Nose wing of a toy racing car, which also carries the front axle. 100,000 a year.
Datum: x rearward from the axle, y from the centreline, z from the floor.
- Axle: 2 mm steel at z = 9, turning freely, put in endwise. The wheels' hubs are 4.4 mm across and start at y = ±19; they limit the side play, about 0.5 mm in all. The tyres start at y = ±22.2.
- Chassis: top face at z = 6, with two upright pegs, 2.5 mm across and 4 mm long, at x = 5.5, y = ±4. Each has three crush ribs at its root, 1.7 mm long and 0.09 mm proud.
- Nose shell above, hollow, within y = ±11.5, and within ±9.6 ahead of x = -6: lower edge at z = 7.2 from x = -12.5 to 10, notched over the axle, and at z = 12.3 ahead of that.
- Load: a child's hand, up to 15 N at each end of the axle.
- It should read as a single-seater's wing, and be pushed on by hand.

The axle decides the structure. On each side an arch 1.4 mm wide rides on it right beside the hub, where the bending lever is shortest: 15 N on 2 x 1.4 mm is 5.4 MPa. A cheek just inboard, open upward, keeps the axle from dropping. One opens down and the other up, so a straight-pull mould forms both, and the axle threads through endwise. The arches end at y = 18.75, which leaves 0.25 mm to each hub.

I mould it in ABS, parted at the lower edge. A 1.2 mm apron lies between chassis and nose, with two bosses for the pegs. Ahead of it runs a low, open lip from z = 3.5 to 7.2. The side plates rise to 21 mm and are 1.9 mm thick at the foot. They stay 0.5 mm inside the tyres, and a 5.4 mm notch lets each hub through.

The part in CadQuery (millimetres):

```python
"""Front wing."""

import math
import cadquery as cq

WALL = 1.2
DRAFT = 1.5
SLOPE = math.tan(math.radians(DRAFT))
PEG_D, PEG_L, LAND, PEG_PLAY = 2.5, 4, 2.9, 0.1  # a peg is free in its hole, and only its crush ribs grip
SOCKET_D, SOCKET_DEPTH = 4.8, 4.6
WHEEL_D = 18
AXLE_Z = WHEEL_D / 2
AXLE_SEAT = 2.2
SEAT_DROP = 0.05  # the car's weight keeps each axle at the top of its seats
HUB_Y, SIDE_PLAY = 19, 0.5  # inner end of a wheel's hub
BEARING_Y = HUB_Y - SIDE_PLAY / 2
HUB_D = 4.4
RIM_Z = 3
LIP_Z, LIP_TOP, LIP_EDGE, LIP_BEVEL = 3.5, 7.2, 5.7, 2.4
LIP = [(-29.2, 3.2), (-24.5, 9), (-17, 12), (-9, 13.2)]
LIP_HOLE = [(-23.4, 2.8), (-20, 7.4), (-13, 8.6), (-5, 8.6)]
APRON_FROM, APRON_TO = -13, 10
PLATE_PLAN = [(-26, 14.6), (-17, 19.2), (-7, 21.6), (5, 21.7), (17, 21.5)]
PLATE_SIDE = [(-24.7, 5.2), (-24.6, 8.5), (-24.4, 11), (-21, 12.6), (-11, 17.6), (-4, 21), (2, 21), (9, 17), (15, 12.6), (15.3, 9.5)]
PLATE_FOOT = (-23.2, 11)  # its lower edge, from and to
PLATE_T, PLATE_EDGE = 1.9, 0.5  # thickness at its foot, and the radius of its edges
STRUT_X, STRUT_Z, STRUT_R, STRUT_Y = -9.6, 8.2, 3, 10
WING_PEGS = [(5.5, 4), (5.5, -4)]
CHEEK_T = 1.4
KERB_Z = LIP_TOP - WALL


def guided(points):
    """A smooth edge from the first point to the last, guided by those between."""
    p = [cq.Vector(*point) for point in points]
    inner = list(zip(p[1:], p[2:-1]))
    # the edge touches each inner side of the guiding polyline at its middle
    knots = [p[0], *((a + b) * 0.5 for a, b in inner), p[-1]]
    tangents = [(p[1] - p[0]) * 2, *(b - a for a, b in inner), (p[-1] - p[-2]) * 2]
    parameters = [float(i) for i in range(len(knots))]
    return cq.Edge.makeSpline(knots, tangents=tangents, parameters=parameters, scale=False)


def closed(edge, *corners):
    """The outline made by an edge and straight lines through the corners."""
    way = [edge.endPoint(), *(cq.Vector(*c) for c in corners), edge.startPoint()]
    return cq.Wire.assembleEdges([edge, *(cq.Edge.makeLine(a, b) for a, b in zip(way, way[1:]))])


def polygon(points):
    return cq.Wire.makePolygon([cq.Vector(*p) for p in points], close=True)


def inset(points, depth):
    """Each corner of an open polyline, moved to the left of its way by the depth."""
    p = [cq.Vector(*point) for point in points]
    ways = [(b - a).normalized() for a, b in zip(p, p[1:])]
    lefts = [cq.Vector(-w.y, w.x) for w in (ways[0], *ways, ways[-1])]
    return [(c + (a + b) * (depth / (1 + a.dot(b)))).toTuple()[:2] for c, a, b in zip(p, lefts, lefts[1:])]


def both_sides(half):
    """A half outline in plan, nose first, as a whole one from the right side round the nose to the left."""
    return half[::-1] + [(x, -y) for x, y in half]


def across(side_view, y0=-40, y1=40):
    """An outline drawn in x and z, carried from y0 to y1."""
    outline = side_view.moved(cq.Plane.XZ(origin=(0, y0, 0)).location)
    return cq.Solid.extrudeLinear(outline, [], cq.Vector(0, y1 - y0, 0))


def stacked(levels):
    """A ruled solid through outlines in plan, given as (z, outline)."""
    return cq.Solid.makeLoft([outline.moved(cq.Location(cq.Vector(0, 0, z))) for z, outline in levels], True)


def cone(at, d, z0, z1):
    """A round boss, d across at z0, that narrows toward z1."""
    return cq.Solid.makeCone(d / 2, d / 2 - (z1 - z0) * SLOPE, z1 - z0, cq.Vector(*at, z0))


def peg_hole():
    """The hole for a chassis peg, with a chamfered mouth at z = 0, a straight land and draft beyond it."""
    r = (PEG_D + PEG_PLAY) / 2
    tip = r - (SOCKET_DEPTH - LAND) * SLOPE
    profile = [(0, -1), (r + 0.25, -1), (r + 0.25, 0), (r, 0.3), (r, LAND), (tip, SOCKET_DEPTH), (0, SOCKET_DEPTH)]
    return cq.Workplane("XZ").polyline(profile).close().revolve(360, (0, 0, 0), (0, 1, 0))


def notch(x, z, width, way, y0=-40, y1=40):
    """A round-ended seat about (x, z), open upward (way 1) or downward (-1)."""
    r, far = width / 2, 25
    arc = cq.Edge.makeThreePointArc(cq.Vector(x - r, z), cq.Vector(x, z - way * r), cq.Vector(x + r, z))
    return across(closed(arc, (x + r + far * SLOPE, z + way * far), (x - r - far * SLOPE, z + way * far)), y0, y1)


def lip_plan(half, depth):
    return closed(guided(inset(both_sides(half), depth)))


def plate_plan(z):
    """A side plate in plan at height z."""
    lean = (z - LIP_Z) * math.tan(math.radians(1))
    outside, inside = guided(inset(PLATE_PLAN, -lean)), guided(inset(PLATE_PLAN, lean - PLATE_T))
    return cq.Wire.assembleEdges([
        outside,
        cq.Edge.makeLine(outside.endPoint(), inside.endPoint()),
        inside,
        cq.Edge.makeLine(inside.startPoint(), outside.startPoint()),
    ])


def strut(r, y0):
    """A round-topped strut from y0 outward, with a rounded inner end."""
    arc = cq.Edge.makeThreePointArc(
        cq.Vector(STRUT_X - r, STRUT_Z), cq.Vector(STRUT_X, STRUT_Z + r), cq.Vector(STRUT_X + r, STRUT_Z)
    )
    bar = across(closed(arc, (STRUT_X + r + 0.2, LIP_Z), (STRUT_X - r - 0.2, LIP_Z)), y0, 30)
    return cq.Workplane(obj=bar).intersect(cone((STRUT_X, y0 + 30), 60, RIM_Z, 13))


# side plate
plate_side = closed(guided(PLATE_SIDE), (PLATE_SIDE[-1][0] + 0.3, LIP_Z), (PLATE_SIDE[0][0] - 0.1, LIP_Z))
plate = cq.Workplane(obj=stacked([(z, plate_plan(z)) for z in (LIP_Z, 22)])).intersect(across(plate_side))
plate = plate.edges().filter(lambda e: e.BoundingBox().zlen > 1).fillet(PLATE_EDGE)

# one side of the skin
within = closed(guided(inset(PLATE_PLAN, -PLATE_T / 2)), (PLATE_PLAN[-1][0], 0), (PLATE_PLAN[0][0], 0))
cheek = polygon([(-3.6, LIP_TOP - 1), (3.6, LIP_TOP - 1), (2.4, AXLE_Z + 0.8), (-2.4, AXLE_Z + 0.8)])
arch = polygon([(-3.6, LIP_TOP - 1), (3.6, LIP_TOP - 1), (2, AXLE_Z + 2.7), (-2, AXLE_Z + 2.7)])
side = (
    cq.Workplane("XY", origin=((APRON_FROM + APRON_TO) / 2, 0, LIP_Z))
    .rect(APRON_TO - APRON_FROM, 60)
    .extrude(LIP_TOP - LIP_Z, taper=DRAFT)
    .union(strut(STRUT_R, STRUT_Y))
    .intersect(cq.Solid.extrudeLinear(within, [], cq.Vector(0, 0, 22)))
    .union(plate)
    .union(across(cheek, BEARING_Y - 2 * CHEEK_T, BEARING_Y - CHEEK_T))  # keeps the axle from dropping
    .union(across(arch, BEARING_Y - CHEEK_T, BEARING_Y))  # rides on the axle, next to the wheel
)

skin = side.mirror("XZ", union=True).union(
    stacked([(LIP_Z, lip_plan(LIP, 0)), (LIP_EDGE, lip_plan(LIP, 0.2)), (LIP_TOP, lip_plan(LIP, LIP_BEVEL))])
)
for at in WING_PEGS:
    skin = skin.union(cone(at, SOCKET_D + 0.2, LIP_TOP, KERB_Z + PEG_L))
skin = skin.cut(notch(0, AXLE_Z - SEAT_DROP, AXLE_SEAT, 1, CHEEK_T - BEARING_Y, BEARING_Y - CHEEK_T))

# one side of the hollow
levels = [
    (z, closed(guided(inset(PLATE_PLAN, -PLATE_T - (z - LIP_Z) * SLOPE - 0.1)), (20, -1), (-26, -1)))
    for z in (2, 13)
]
below_plate = polygon([(PLATE_FOOT[1], 2), (PLATE_FOOT[1], LIP_Z), PLATE_SIDE[-1], (20, PLATE_SIDE[-1][1]), (20, 2)])
nib = cq.Edge.makeBezier([
    cq.Vector(*PLATE_SIDE[0]), cq.Vector(PLATE_SIDE[0][0], LIP_Z + 0.1), cq.Vector(PLATE_FOOT[0], LIP_Z)
])
hollow_side = (
    cq.Workplane("XY", origin=(APRON_FROM + WALL, 0, 0))
    .box(APRON_TO - APRON_FROM, 30, KERB_Z, centered=False)
    .union(strut(STRUT_R - WALL, STRUT_Y + 1.6))
    .intersect(stacked(levels))
    .union(notch(0, AXLE_Z - SEAT_DROP, AXLE_SEAT, -1, BEARING_Y - CHEEK_T, BEARING_Y))
    .union(notch(0, AXLE_Z, HUB_D + 1, -1, BEARING_Y, 30))  # room for the wheel's hub
    .union(across(below_plate, 15, 30))
    .union(across(closed(nib, (PLATE_FOOT[0], 2), (-27, 2), (-27, PLATE_SIDE[0][1])), 12, 30))
)

hollow = (
    hollow_side.mirror("XZ", union=True)
    .union(stacked([
        (2, lip_plan(LIP, WALL)),
        (LIP_EDGE - 0.7, lip_plan(LIP, WALL + 0.2)),
        (KERB_Z, lip_plan(LIP, LIP_BEVEL + 0.5)),
    ]))
    .union(stacked([(2, lip_plan(LIP_HOLE, -0.2)), (LIP_TOP + 1, lip_plan(LIP_HOLE, 0))]))
)
for at in WING_PEGS:
    hollow = hollow.union(peg_hole().translate((*at, KERB_Z)))

result = skin.cut(hollow)
```
